- Drives the forearm roll of a robot from a servo motor.
- Datum: the motor's mounting face, distances along its shaft.
- Shaft: Ø19 from a Ø27 shoulder at 5 to its end at 46; key 6 x 6 x 28; M8 thread in the end.
- Round the shoulder stands the motor's fixed pilot, Ø110, its face also at 5. Nothing that turns may touch it.
- Wheel: 76 straight teeth, module 1.5, 20°, from 68 to 80, on an axis 75 mm away. The drive needs a first step of about 3.2 to 1.
- Two other gear stages lie between motor and wheel, so the teeth must reach past the shaft's end.
- Room: a Ø44 well, closed at 93.5, which must also hold a 3 mm washer and an M8 screw head.
- Torque 13.5 N m at peak; up to 3,560 rpm; in grease.
- Backlash small but never zero. No gear grinding available. 300 a year.

At 75 mm between axes and module 1.5 the two gears share 100 teeth, so the pinion has 24 and the ratio is 3.17.

The teeth lie from 67 to 81 mm, 1 mm wider than the wheel at each end, while the shaft ends at 46. The pinion is therefore a 76 mm long sleeve: a Ø31 hub on the shaft, with the toothed head, Ø39 over the tips, in front of it. That passes the Ø44 well with 2.5 mm all round. Washer and screw head end at 92, 1.5 mm short of the wall.

At the motor's end a plain Ø31 hub does not clear: its back face is wider than the Ø27 shoulder and lies on the fixed pilot's face with no gap, so it would rub. The hub's first 1 mm is therefore turned down to Ø27. It bears on the shoulder alone, and the Ø31 part runs 1 mm clear of the pilot.

Peak torque puts 13.5 / 0.018 = 750 N on a tooth, or about 124 MPa at its root over the wheel's 12 mm. Case-hardened 16MnCr5 bears that and resists wear. The teeth are hobbed and then shaved before hardening, as they cannot be ground after it. They are cut 0.1 mm thin for backlash. The keyway is broached right through, and leaves about 3 mm of hub over it, but only 1.3 mm at the turned-down end, which the key does not reach.

CAD program (CadQuery, mm):

```python
"""Roll pinion. Z runs along the motor's shaft, and the motor's mounting face is at z = 108."""

import math
import cadquery as cq

LEAD_IN = 0.5  # chamfer on seats and turned edges
MOTOR_THINNING = 0.1  # comes off each tooth's thickness

# A DIN 6885 A key on the +X side of a shaft
SHAFT, KEY_WIDTH, KEY_HEIGHT = 19, 6, 6
KEY_FLOOR = SHAFT / 2 - 0.6 * KEY_HEIGHT
KEY_ROOF = KEY_FLOOR + KEY_HEIGHT + 0.3  # of the hub's keyway

# Involute teeth, 20 degrees, from start to end along Z
MODULE, COUNT, START, END = 1.5, 24, 175, 189
RADIUS = MODULE * COUNT / 2
TIP = MODULE * (COUNT + 2)
ROOT = MODULE * (COUNT - 2.5)

MOTOR_FACE = 108
PINION_START = MOTOR_FACE + 5
HUB_END = (27, 1)  # diameter and length: no wider than the shaft's shoulder, so that the hub clears the motor's fixed pilot
HUB = 31


def polar(radius, angle):
    return (radius * math.cos(math.radians(angle)), radius * math.sin(math.radians(angle)))


def half_angle(r):
    """Half a tooth's thickness at that radius, in degrees."""
    pressure = math.radians(20)
    roll = math.acos(min(RADIUS * math.cos(pressure) / r, 1))
    return math.degrees((math.pi * MODULE / 2 - MOTOR_THINNING) / (2 * RADIUS) + math.tan(pressure) - pressure - math.tan(roll) + roll)


def turned():
    """A lathe piece: outer and inner contour as (r, z)."""
    end, hub, tip, bore = HUB_END[0] / 2, HUB / 2, TIP / 2, SHAFT / 2
    shoulder = PINION_START + HUB_END[1]
    outside = [
        (end - LEAD_IN, PINION_START),
        (end, PINION_START + LEAD_IN),
        (end, shoulder),
        (hub - LEAD_IN, shoulder),
        (hub, shoulder + LEAD_IN),
        (hub, START),
        (tip - LEAD_IN, START),
        (tip, START + LEAD_IN),
        (tip, END - LEAD_IN),
        (tip - LEAD_IN, END),
    ]
    inside = [
        (bore + LEAD_IN, PINION_START),
        (bore, PINION_START + LEAD_IN),
        (bore, END - LEAD_IN),
        (bore + LEAD_IN, END),
    ]
    return cq.Workplane("XZ").polyline(outside + inside[::-1]).close().revolve(360, (0, 0, 0), (0, 1, 0))


def tooth_gaps():
    """A ring around the toothed outline."""
    foot = max(ROOT / 2, RADIUS * math.cos(math.radians(20)))
    top = TIP / 2 + 0.05
    middle = (foot + TIP / 2) / 2
    pitch = 360 / COUNT
    low, mid, high = half_angle(foot), half_angle(middle), half_angle(top)

    gaps = cq.Workplane("XY", origin=(0, 0, START)).circle(TIP / 2 + 1).moveTo(*polar(foot, -low))
    for k in range(COUNT):
        a = k * pitch
        gaps = (
            gaps.threePointArc(polar(middle, a - mid), polar(top, a - high))
            .lineTo(*polar(top, a + high))
            .threePointArc(polar(middle, a + mid), polar(foot, a + low))
            .lineTo(*polar(ROOT / 2, a + low))
            .lineTo(*polar(ROOT / 2, a + pitch - low))
        )
        if k < COUNT - 1:
            gaps = gaps.lineTo(*polar(foot, a + pitch - low))
    return gaps.close().extrude(END - START)


keyway = cq.Workplane("XY", origin=(0, 0, PINION_START)).box(
    KEY_ROOF, KEY_WIDTH, END - PINION_START, centered=(False, True, False)
)

result = turned().cut(tooth_gaps()).cut(keyway)
```
